Two of these rails, left and right, close the top of an enclosure and hold its roof sheets and upper wall trays. Each is 6300 mm long, in a space 60 mm square, on posts at its ends and 195 mm ahead of its middle. Over the rear span, 3315 mm between post centres, it carries about 5.6 kN of roof, trays and their linings. The trays hang 12 mm above the doors, and the rail's sag must not close that gap.

M6 screws enter from above. Positions are from the middle, rearward positive. Tray screws lie 15 mm outside the axis: on the right at −3037, −2086, −1764, −1026, −704, 239, 561, 1504, 1826 and 3037 mm; on the left at −3037, −1826, −1504, −766, −444, 499, 821, 1764, 2086 and 3037 mm. Roof screws lie 15 mm inside it, on both sides at −2388.75, −926.25, 357.5, 1462.5 and 2567.5 mm. Yearly need: 24.

One drawing can serve both sides, because the left rail is the right one turned end for end. It then needs both sets of holes: 14 for the trays and 10 for the roof. Some stay empty, which costs less than keeping two parts apart.

The stock is S235 tube, 60 × 60 × 4 mm, sawn, drilled and welded to its posts. Its wall gives four turns of M6, so the screws need no nuts inside a closed tube. Under 5.6 kN spread over 3315 mm the bending moment is 2.3 kN m and the stress about 160 MPa, roughly two thirds of yield. Stiffness is the weak side: with free ends the rail would sag about 29 mm, and the trays would come down on the doors. The welded posts reduce that, to 6 mm if they held the ends quite rigid, by an amount still to be measured under the full roof. If the sag reaches 12 mm, the rear span needs one more post.

The part in CadQuery (millimetres):

```python
"""Side top rail."""

import cadquery as cq

LENGTH = 6400
SKIN = 2.5
DEPTH = 50
TUBE, TUBE_WALL = 60, 4  # wall frames
FRAME_MID = DEPTH + TUBE / 2
HEADER_SCREW, TOP_SCREW = 160, 15  # fixed sheets and tubes are tapped, 2.5 to 4 pitches deep, in place of rivet nuts
PARTITION_Y = 3005
RIGHT_SEAMS = (440, 1275, 1665, 2335, PARTITION_Y, 3600, 4130, 4865, 5600)
HEADER_SEAMS = (0, RIGHT_SEAMS[1], RIGHT_SEAMS[3], RIGHT_SEAMS[5], RIGHT_SEAMS[7], LENGTH)
LEFT_HEADER_SEAMS = (0, 1535, 2595, 3860, LENGTH - RIGHT_SEAMS[1], LENGTH)
RIGHT_HEADERS, LEFT_HEADERS = ([(max(a + 1, SKIN + 0.5), min(b - 1, LENGTH - SKIN - 0.5)) for a, b in zip(seams, seams[1:])]
                               for seams in (HEADER_SEAMS, LEFT_HEADER_SEAMS))
CROSS_FRAMES = (FRAME_MID, PARTITION_Y, LENGTH - FRAME_MID)
ROOF_SHEETS = (2, 3)
FRONT_ROOF_W, REAR_ROOF_W = ((b - a) / sheets for a, b, sheets in zip(CROSS_FRAMES, CROSS_FRAMES[1:], ROOF_SHEETS))
ROOF_Y = [start + (k + 0.5) * wide for start, wide, sheets in zip(CROSS_FRAMES, (FRONT_ROOF_W, REAR_ROOF_W), ROOF_SHEETS) for k in range(sheets)]


def screw_line(headers):
    """Where along a wall the screws of its headers stand."""
    return [s for a, b in headers for s in (a + HEADER_SCREW, b - HEADER_SCREW)]


def own(right, left):
    """Places along both walls, about the rail's own middle."""
    return sorted({s - LENGTH / 2 for s in right} | {LENGTH / 2 - s for s in left})


def make_side_top_rail():
    """The top rail, about its own axis, with the holes of what it carries. Both sides share it."""
    long = LENGTH - 2 * DEPTH
    inner = TUBE - 2 * TUBE_WALL
    bore = cq.Workplane("XY").box(long, inner, inner).edges("|X").fillet(TUBE_WALL)
    tube = cq.Workplane("XY").box(long, TUBE, TUBE).edges("|X").fillet(2 * TUBE_WALL).cut(bore)

    points = [(x, -TOP_SCREW) for x in own(screw_line(RIGHT_HEADERS), screw_line(LEFT_HEADERS))]
    points += [(x, TOP_SCREW) for x in own(ROOF_Y, ROOF_Y)]
    holes = cq.Workplane("XY").pushPoints(points).circle(6 / 2).extrude(TUBE / 2)
    return tube.cut(holes)


result = make_side_top_rail()
```
